A motor controller hangs under each arm of a spraying drone, in the rotor's downwash. Its case must seal the board in and carry off its heat, about 44 W in a hover.

The datum is the middle of the joint with the lid, which closes the case from above and is 120 by 66 mm there. The lid is bedded in sealant. Four M3 screws come through the lid at 55 mm along and 28.5 mm across. The board is 98 by 58 mm. Its underside lies 21 mm below the datum, on M3 screws at 45 and 25 mm. Heat leaves it through a soft pad, 30 by 34 mm and 3 mm thick, of 5 W/mK, centred 21 mm toward the motor. Three motor leads in an 11 mm bundle, already soldered on, leave at the motor end. A status lamp with a 12 mm spigot shines down, 38 mm toward the other end. 40,000 a year.

The case is both box and heat sink, so I die cast it in A380 with its fins, and only drill and tap the screw holes and paint it. It is 120 by 66 mm at the rim, with 2 mm walls and a 2.5 mm floor.

The board stands on posts 2.5 mm above the floor, which squeezes the 3 mm pad by 0.5 mm. The pad then passes 5 × 0.030 × 0.034 / 0.0025 = 2 W/K, so 44 W costs about 22 K before the metal. Below, seven fins 5 mm high run lengthwise at 6 mm pitch. They stop short of the lamp, which has its own hole.

The board's screw threads would break through the thin floor, so small bosses stand out beneath them and keep the case closed. The motor end has an open notch, 30 mm wide and 19 mm deep. The wired board drops straight in from above, and a rubber piece then fills the notch, with the lid's sealant round the leads. Walls taper by 1.5 degrees for the die.

CAD program (CadQuery, mm):

```python
"""Controller case. x points to the motor and z up; the origin lies 27 mm above the middle of the joint with the lid."""

import cadquery as cq

PITCH = {3: 0.5, 4: 0.7, 5: 0.8, 6: 1, 8: 1.25}  # ISO 261 coarse
SIDES = (1, -1)
ESC_HALF = (60, 33)
ESC_RIM = -27
ESC_BOTTOM = -53
ESC_FINS = -58
ESC_WALL = 2.5
ESC_BOLTS = (55, 28.5)
ESC_NOTCH = (15, -46)
ESC_BOARD_Z = -48
LAMP_X = -38
LENS_HOLE = 12
BOARD_EDGE = 4
BOARDS = {"Controller board": (98, 58)}


def corners(x, y):
    return [(i * x, j * y) for i in SIDES for j in SIDES]


def board_holes(name):
    return corners(BOARDS[name][0] / 2 - BOARD_EDGE, BOARDS[name][1] / 2 - BOARD_EDGE)


def centred(half_x, half_y, radius):
    return cq.Sketch().rect(2 * half_x, 2 * half_y).vertices().fillet(radius)


def up(z, x=0):
    return cq.Workplane("XY", origin=(x, 0, z))


def down(z, x=0):
    return cq.Workplane(cq.Plane(origin=(x, 0, z), xDir=(1, 0, 0), normal=(0, 0, -1)))


def tapped(size, depth):
    """A threaded hole down from the origin, with its drill point."""
    pitch = PITCH[size]
    d, drilled = size - pitch, depth + 2 * pitch
    return (
        cq.Workplane("XZ")
        .polyline([
            (0, 0), (size / 2, 0), (size / 2, -depth), (d / 2, -depth),
            (d / 2, -drilled), (0, -drilled - 0.3 * d),
        ])
        .close()
        .revolve(360, (0, 0, 0), (0, 1, 0))
    )


floor, (x, y) = ESC_BOTTOM + ESC_WALL, ESC_HALF
board_spots = board_holes("Controller board")

case = (
    down(ESC_RIM)
    .placeSketch(centred(x, y, 6))
    .extrude(ESC_RIM - ESC_BOTTOM, taper=1.5)
    .faces("<Z").edges().fillet(3)
)
pocket = (
    down(ESC_RIM)
    .placeSketch(centred(x - 2, y - 2, 4))
    .extrude(ESC_RIM - floor, taper=1.5)
    .faces("<Z").edges().fillet(1)
)
case = case.cut(pocket)

bolt_bosses = up(floor).pushPoints(corners(*ESC_BOLTS)).circle(7 / 2).extrude(ESC_RIM - floor, taper=0.6)
board_bosses = up(floor).pushPoints(board_spots).circle(6.5 / 2).extrude(ESC_BOARD_Z - floor, taper=3)
feet = down(ESC_BOTTOM).pushPoints(board_spots).circle(7 / 2).extrude(ESC_BOTTOM - ESC_FINS, taper=3)
case = case.union(bolt_bosses).union(board_bosses).union(feet)

fin = (
    down(ESC_BOTTOM, x=(55 - 24) / 2)
    .placeSketch(centred((55 + 24) / 2, 1.1, 0.8))
    .extrude(ESC_BOTTOM - ESC_FINS, taper=3)
)
for i in range(-3, 4):
    case = case.union(fin.translate((0, 6 * i, 0)))

lens_hole = up(ESC_BOTTOM, x=LAMP_X).circle((LENS_HOLE + 0.1) / 2).extrude(ESC_WALL, taper=3)
lead_notch = down(ESC_RIM, x=x - 1.5).rect(9, 2 * ESC_NOTCH[0]).extrude(ESC_RIM - ESC_NOTCH[1], taper=3)
case = case.cut(lens_hole).cut(lead_notch)

for spots, z, depth in [(corners(*ESC_BOLTS), ESC_RIM, 8), (board_spots, ESC_BOARD_Z, 5.5)]:
    hole = tapped(3, depth)
    for hole_x, hole_y in spots:
        case = case.cut(hole.translate((hole_x, hole_y, z)))

result = case
```
